A gripper jaw slides between two fixed guides on crossed rollers. This part is one guide; 600 are needed a year.

Distances are from the centre plane and from the guide's seat.
- Rollers: 4 mm in diameter, 3.8 long, at 45 degrees. Their centres run 4.6 out and 5 up.
- Two jaws share each guide, one on each side of the middle. The outermost roller centre reaches 24.9 mm from the middle.
- The jaws' flanks are 4.3 out. Fingers pass 15.5 above the seat.
- A wall backs the guide at 16.5. On one side of the gripper the wall stands at 16.7 instead, and set screws in it push the guide inwards.
- M4 threads lie under the seat 11.4 out, at the middle and 13.3 to each side.
- The most loaded roller presses with 420 N.
- With its jaws shut, the whole gripper head turns within a 60 mm circle. Open jaws sweep 69 mm.

Contact pressure picks the steel. A 420 N load on about 3 mm of flank under a 4 mm roller gives some 1,600 MPa, which calls for a fully hard race. O1 hardens right through, so grinding seat, back and raceway afterwards removes no case.

The rail is 53 mm long, which keeps the last roller's line of contact 1.6 mm inside its end. It is 12 high, and its inner face stands 4.9 out, 0.6 mm from the jaw. The 90-degree vee is centred 5 mm up, with a small relief at its root so that the grinding wheel can finish both flanks.

The screw heads sink into 4.7 mm pockets, below the passing fingers. Between the vee's relief and the screw holes 1.4 mm of steel remains. The outer corners are cut at 45 degrees, so the back is only 37 mm long and the rail stays inside the turning circle.

The model, in CadQuery:

```python
"""Rail."""

from math import cos, radians
import cadquery as cq

M4_CLEAR = 4.5
M4_POCKET = 7.8
HEAD_L = 53
HEAD_W = 41
HEAD_CORNER = 12
RAIL_IN, RAIL_OUT, RAIL_H, RAIL_LEAD_IN = 4.9, 16.5, 12, 0.5
RAIL_SCREW_X, RAIL_SCREW_Y, RAIL_POCKET_DEPTH = 13.3, 11.4, 4.7
JAW_W = 8.6
RACE_Z, RACE_RELIEF = 5, (0.8, 0.3)
ROLLER_D = 4
RACE_Y = (RAIL_IN + JAW_W / 2) / 2
RACE_HALF = ROLLER_D / 2 / cos(radians(45))  # from a roller's centre to the root of its vee


def raceway():
    """A vee raceway with its grinding relief, along x."""
    section = cq.Workplane("YZ", origin=(0, RACE_Y, RACE_Z))
    vee = section.polygon(4, 2 * RACE_HALF).extrude(HEAD_L / 2, both=True)
    relief_depth = RACE_HALF + RACE_RELIEF[1]
    relief = (
        section.center(relief_depth / 2, 0)
        .rect(relief_depth, RACE_RELIEF[0])
        .extrude(HEAD_L / 2, both=True)
    )
    return vee.union(relief)


rail = (
    cq.Workplane("XY", origin=(0, RAIL_IN, 0))
    .box(HEAD_L, RAIL_OUT - RAIL_IN, RAIL_H, centered=(True, False, False))
    .edges("|Z and >Y")
    .chamfer(HEAD_CORNER - (HEAD_W / 2 - RAIL_OUT))
    .edges("|Z and <Y")
    .chamfer(RAIL_LEAD_IN)
    .cut(raceway())
    .faces(">Z")
    .workplane(origin=(0, RAIL_SCREW_Y, RAIL_H))
    .pushPoints([(-RAIL_SCREW_X, 0), (0, 0), (RAIL_SCREW_X, 0)])
    .cboreHole(M4_CLEAR, M4_POCKET, RAIL_POCKET_DEPTH)
)

result = rail
```
